Beside the chamber of a benchtop laboratory instrument, a post must close the 28.5 mm gap between the chamber's right wall and the outer cover, just behind the door, and carry the door's stay. Measure outward from the wall's outer face, back from the shut door's rear face and up from the base plate. The base has M4 threads 14 mm out, at 31 and 53 mm back. The stay's block, inside the wall, has M4 threads at 18 mm back and 59 up, and at 55 back and 55 up. The wall itself needs a fixing at 47 back and 195 up. A sill covers the base to 21 mm back and rises to 5.2 mm under the post's front; the fascia starts 212 mm up. If the door's balance spring breaks, one stay loads its block with 60 N and 4.7 N m in the wall's plane. We need 300 a year, in a room wiped with ethanol.

One folded sheet can do all three jobs: close the gap, stand on the base and back up the thin chamber wall. I laser and bend it from 1.5 mm DC01 steel and powder coat it white against the ethanol.

The front leg reaches 28 mm out, which leaves 0.5 mm to the cover, and stands 2 mm behind the door. The side leg lies flat on the wall. A foot bends outward from its lower edge and starts 21.5 mm back, behind the sill; the legs start 5.5 mm up to pass over it. The top ends 1 mm below the fascia.

The stay's screws are 37 mm apart, so 4.7 N m and the 60 N put up to 157 N on one. On 4 mm of screw and 1.5 mm of steel that is 26 MPa in bearing. Their holes are 4.5 mm. The wall's fixing is a press nut in a 5.4 mm hole, so its screw goes in from inside the chamber.

The model, in CadQuery:

```python
"""Right post, placed in the instrument: x from its middle, y from the shut door's front face, z from the bench.

The brief's zero (wall's outer face, door's rear face, base plate) is at (250, 9, 20).
"""

import cadquery as cq

CLEAR = {3: 3.4, 4: 4.5, 5: 5.5}
SHEET, THIN = 1.5, 1
LOOSE_M4 = 5
CLINCH_HOLE = 5.4
WIDTH = 560
BASE_Z = 10
BASE_T = 10
FLOOR = BASE_Z + BASE_T
HALF = WIDTH / 2
FACE_Y = 11
BASE_HALF = 272
FLANGE_FROM = 76
LIP_Z = 232
SILL_EAR = 30
STAY_BLOCK_SCREWS, POST_SCREW = [(27, 79), (64, 75)], (56, 215)
WALL_X = 249
POST_FOOT_SCREWS = [(264, 40), (264, 62)]


def bent(section, length, along, outer, inner):
    """An angle of sheet with its bend rounded; the inside radius is the sheet's thickness."""
    return (
        section.close()
        .extrude(length)
        .edges(along)
        .edges(cq.selectors.NearestToPointSelector(inner))
        .fillet(SHEET)
        .edges(along)
        .edges(cq.selectors.NearestToPointSelector(outer))
        .fillet(2 * SHEET)
    )


x, leg = WALL_X + THIN, FLANGE_FROM - 4

upright = bent(
    cq.Workplane("XY", origin=(0, 0, FLOOR + 5.5)).polyline([
        (x, FACE_Y),
        (HALF - 2, FACE_Y),
        (HALF - 2, FACE_Y + SHEET),
        (x + SHEET, FACE_Y + SHEET),
        (x + SHEET, leg),
        (x, leg),
    ]),
    LIP_Z - FLOOR - 6.5,
    "|Z",
    outer=(x, FACE_Y, (FLOOR + LIP_Z) / 2),
    inner=(x + SHEET, FACE_Y + SHEET, (FLOOR + LIP_Z) / 2),
)

foot = bent(
    cq.Workplane("XZ", origin=(0, leg, 0)).polyline([
        (x, FLOOR),
        (BASE_HALF, FLOOR),
        (BASE_HALF, FLOOR + SHEET),
        (x + SHEET, FLOOR + SHEET),
        (x + SHEET, FLOOR + 10),
        (x, FLOOR + 10),
    ]),
    leg - SILL_EAR - 0.5,
    "|Y",
    outer=(x, (leg + SILL_EAR) / 2, FLOOR),
    inner=(x + SHEET, (leg + SILL_EAR) / 2, FLOOR + SHEET),
)

foot_holes = (
    cq.Workplane("XY", origin=(0, 0, FLOOR))
    .pushPoints(POST_FOOT_SCREWS)
    .circle(LOOSE_M4 / 2)
    .extrude(SHEET)
)
wall = cq.Workplane("YZ", origin=(WALL_X, 0, 0))
stay_holes = wall.pushPoints(STAY_BLOCK_SCREWS).circle(CLEAR[4] / 2).extrude(5)
post_hole = wall.pushPoints([POST_SCREW]).circle(CLINCH_HOLE / 2).extrude(5)

result = upright.union(foot).cut(foot_holes).cut(stay_holes).cut(post_hole)
```
